On each side of a warehouse robot, a rocking arm links a drive wheel to a caster. Datum: the wheel's axis at the arm's inner face.

- Gearmotor, inner face: pilot 50 mm, 3 mm long; four M6 threads on a 70 mm circle, at 45° to the vertical.
- Wheel-bearing housing, outer face: spigot 50 mm, 5 mm long, with four more M6 on the same circle, between the first.
- Pivot sleeve: 36 mm, 100 mm ahead and 35 mm up, parallel to the wheel axis.
- Caster pad: 10 mm plate with a 40 mm slot, 345 mm ahead, its top 43 mm up.
- Two ballast screws M8: 125 mm behind, 11 and 55 mm up.
- Two rubber stops, 15 mm high on M4 studs: 300 mm ahead and 100 mm behind. They meet a ceiling 106 mm up at 4° of swing.
- Earthing screw M5: 135 mm ahead, 60 mm up.
- Floor: 75 mm down.
- Load: 1,000 N up at the caster, 10 mm outboard of the arm's middle and trailing 30 mm.
- 300 a year.

Everything attaches in or beside one upright plane, so the arm is a flat plate: 10 mm S235, laser cut. The thickness lets pilot and spigot share one 50 mm bore, since 3 + 5 mm leaves 2 mm between them.

Wheel and pivot must be parallel, so the 50 and 36 mm seats are finish bored in one set-up. The laser alone would not hold them.

The top edge lies 77 mm above the axle. With 15 mm stops, that leaves 14 mm to the ceiling, which is 4° at 200 mm from the pivot. Below the axle the plate reaches down 44 mm to surround the screw circle, still 31 mm off the floor. A tongue at the front stands in the caster pad's slot.

At the front stop's tapped hole, bending gives 1,000 N x 75 mm / 1,310 mm³ = 57 MPa. With the caster swung sideways, twist gives about 43 MPa of shear in the full section beside it. Both are well inside a yield of 235 MPa.

CAD program (OpenSCAD, mm):

```openscad
// Bogie arm. x = 0 is the middle of the plate's thickness, y = 0 the wheel's axis with the front toward -y,
// and z = 0 the floor, 75 mm below that axis.

$fn = 96;
eps = 0.01;

CLEAR_6 = 6.6;  // ISO 273 medium
TAB = 20;
WHEEL_D = 150;
AXLE_Z = WHEEL_D / 2;
PIVOT_Y = -100;
PIVOT_Z = 110;
CASTER_Y = 345;
CASTER_H = 108;
BOND_Y = PIVOT_Y - 35;
BOND_ARM_Z = 135;
ARM_T = 10;
ARM_TOP = 152;
BOSS_D = 36;
BUFFER_Y = [PIVOT_Y - 200, PIVOT_Y + 200];
WEIGHT_Y = 125;
WEIGHT_Z = 108;
WEIGHT_PITCH = 44;
PILOT_D = 50;
FLANGE_PCD = 70;
CHAMFER = 0.5;

seat = CASTER_H + ARM_T;
nose = -CASTER_Y - 40;

function unit(v) = v / norm(v);

// The points of an arc of radius r that rounds corner p between its neighbours a and b.
function round_corner(a, p, b, r) =
    let (u = unit(a - p),
         w = unit(b - p),
         half = acos(u * w) / 2,
         centre = p + unit(u + w) * r / sin(half),
         start = p + u * r / tan(half) - centre,
         from = atan2(start.y, start.x),
         sweep = sign(cross(p - a, b - p)) * (180 - 2 * half),
         n = ceil(abs(sweep) * $fn / 360))
    [for (k = [0:n]) centre + r * [cos(from + sweep * k / n), sin(from + sweep * k / n)]];

// A polygon of corners [u, v] or [u, v, radius].
module outline(corners) {
    n = len(corners);
    xy = [for (c = corners) [c[0], c[1]]];
    polygon([for (i = [0:n - 1])
        each len(corners[i]) == 3
            ? round_corner(xy[(i + n - 1) % n], xy[i], xy[(i + 1) % n], corners[i][2])
            : [xy[i]]]);
}

// A window with round ends.
module window(centre, w, h) {
    translate(centre)
        hull()
            for (side = [-1, 1])
                translate([side * (w - h) / 2, 0])
                    circle(d = h);
}

module bolt_circle(d, first) {
    translate([0, AXLE_Z])
        for (k = [0:3])
            rotate(first + 90 * k)
                translate([FLANGE_PCD / 2, 0])
                    circle(d = d);
}

// The cutter of a bore through the plate, chamfered at both ends.
module bore(d) {
    r = d / 2;
    h = ARM_T / 2;
    rotate_extrude()
        polygon([[0, -h - eps], [r + CHAMFER + eps, -h - eps], [r, -h + CHAMFER],
                 [r, h - CHAMFER], [r + CHAMFER + eps, h + eps], [0, h + eps]]);
}

// The plate's face, drawn in (y, z).
module profile() {
    difference() {
        union() {
            outline([[nose, seat], [-296, seat], [PIVOT_Y - 30, 78, 60], [-80, 78, 30], [-30, 31, 30],
                     [30, 31, 30], [72, 70, 20], [165, 70, 10], [165, ARM_TOP, 10],
                     [BUFFER_Y[0] - 20, ARM_TOP, 20], [nose, seat + 18, 2]]);
            // stands in the caster pad
            translate([-CASTER_Y - TAB, CASTER_H + 2])
                square([2 * TAB, seat - CASTER_H - 2 + 1]);
        }
        for (centre = [[-190, 124], [0, 131]])
            window(centre, 70, 20);
        bolt_circle(CLEAR_6, 45);
        bolt_circle(6, 0);
        for (side = [-1, 1])
            translate([WEIGHT_Y, WEIGHT_Z + side * WEIGHT_PITCH / 2])
                circle(d = 8);
        translate([BOND_Y, BOND_ARM_Z])
            circle(d = 5);
    }
}

module arm() {
    difference() {
        rotate([90, 0, 90])
            difference() {
                linear_extrude(ARM_T, center = true)
                    profile();
                // H7, for the gearbox's pilot and the housing's spigot
                translate([0, AXLE_Z, 0])
                    bore(PILOT_D);
                // H7, bored in the same set-up, so that wheel and pivot are parallel
                translate([PIVOT_Y, PIVOT_Z, 0])
                    bore(BOSS_D);
            }
        for (y = BUFFER_Y) {
            translate([0, y, ARM_TOP - 12])
                cylinder(d = 4, h = 12 + eps);
            translate([0, y, ARM_TOP - 16])
                cylinder(d = 3.3, h = 16 + eps);
        }
    }
}

arm();
```
